Design the planet gear for the slow, heavily loaded stage of a conveyor roller's gearbox; four go into each roller, so 200,000 are needed a year. It turns on a hardened 3 mm m6 pin, 11.2 mm from the gearbox axis, between a hardened steel sun of 18 teeth and a fixed steel ring of 46, all of module 0.7 and 20° pressure angle, with the mating teeth thinned by 0.05 mm and 0.1 mm of backlash wanted. From the carrier's face there is 11.4 mm of length before the retaining pads, and the sun's teeth begin 0.5 mm from that face; the pin carries up to 62 N in either direction, the gear spins at about 1,290 rpm on it, and the grease must last for life at up to 105 °C.

The tooth count follows from the two mating gears: (46 - 18) / 2 = 14. The pin's 62 N is shared by two meshes, 31 N each. With the load at the tip, the tooth root sees 6 × 31 × 1.575 / (10.7 × 0.98²) = 29 MPa, and on alternate flanks, as the sun pushes one and the ring the other. That is too much for a nylon tooth working all day near 100 °C, so the gear is steel, hardened to 45 HRC against wear.

Pressing and sintering suits 200,000 a year, because one outline runs straight from end to end, with 2.5 mm of wall between bore and tooth roots. The 11 mm length leaves 0.4 mm of end play.

The bore is honed to 3.03 mm after hardening, for a close running fit on the pin, where the pressure is only 62 / (3 × 11) = 1.9 MPa. Each tooth is 0.05 mm thin, which gives its half of the backlash.

The model, in build123d:

```python
"""Second planet."""

import math
from build123d import *

MODULE = 0.7
PLANET = 14
PRESSURE_ANGLE, THINNING = 20, 0.05  # each tooth gives half of the backlash
PLANET2_L = 11
PLANET2_BORE = 3.03


def teeth(count, addendum=1, dedendum=1.25, thinning=THINNING):
    """An involute spur outline, with a tooth on +x."""
    pitch = MODULE * count / 2
    base = pitch * math.cos(math.radians(PRESSURE_ANGLE))
    root, tip = pitch - dedendum * MODULE, pitch + addendum * MODULE
    foot = max(base, root)

    def involute(r):
        angle = math.acos(base / max(r, base))
        return math.tan(angle) - angle

    def flank(r, tooth, side):
        half = (math.pi * MODULE / 2 - thinning) / (2 * pitch) + involute(pitch) - involute(r)
        angle = 2 * math.pi * tooth / count + side * half
        return r * math.cos(angle), r * math.sin(angle)

    with BuildSketch() as outline:
        with BuildLine():
            for n in range(count):
                for side in (-1, 1):
                    ThreePointArc([flank(r, n, side) for r in (foot, (foot + tip) / 2, tip)])
                    if root < foot:
                        Line(flank(root, n, side), flank(foot, n, side))
                RadiusArc(flank(tip, n, -1), flank(tip, n, 1), -tip)
                RadiusArc(flank(root, n, 1), flank(root, n + 1, -1), -root)
        make_face()
    return outline.sketch


with BuildPart() as planet:
    extrude(teeth(PLANET), PLANET2_L)
    Hole(PLANET2_BORE / 2)

result = planet.part
```
